Forty drones a year each carry a vision circuit board, 66 x 54 mm, lying flat and open above the landing camera. It needs a roof against drips and hands, borne by four 9 mm round spacers that stand 6.5 mm above the board on a pattern of 58 x 46 mm about its centre, with M3 screws coming down through them. A hand may press on the middle with 50 N.

This is a plain plate, and its thickness comes from the hand. Taken as a beam across the 58 mm between spacers, 50 N gives 725 N mm. On a section 58 mm wide and 3 mm thick that is 725 / 87 = 8 MPa, and it sags about 1 mm of the 6.5 mm below it. PA12 bears that easily, and it doesn't short anything if it touches the board.

The lid is 72 x 58 mm, so it stands 3 mm over the board at two sides and 2 mm at the others, and drips fall outside. The corners are rounded to 4 mm. Four 3.4 mm holes take the screws, whose heads bear on the flat top. It is sintered, so it needs no fixture or tool.

The model, in build123d:

```python
"""Camera lid, with its underside on z = 0; the board's centre lies at x = 0, y = -9."""

from functools import cache
from build123d import *

CLEAR = {3: 3.4, 4: 4.5, 5: 5.5}  # ISO 273 medium
CAMERA_W = 72
CAMERA_L = 58
CAMERA_Y = -9
CAMERA_POSTS = [(x, CAMERA_Y + y) for x in (-29, 29) for y in (-23, 23)]
LID_T = 3


@cache
def make_camera_lid():
    with BuildPart() as lid:
        with BuildSketch():
            with Locations((0, CAMERA_Y)):
                RectangleRounded(CAMERA_W, CAMERA_L, 4)
            with Locations(*CAMERA_POSTS):
                Circle(CLEAR[3] / 2, mode=Mode.SUBTRACT)
        extrude(amount=LID_T)
    return lid.part


result = make_camera_lid()
```
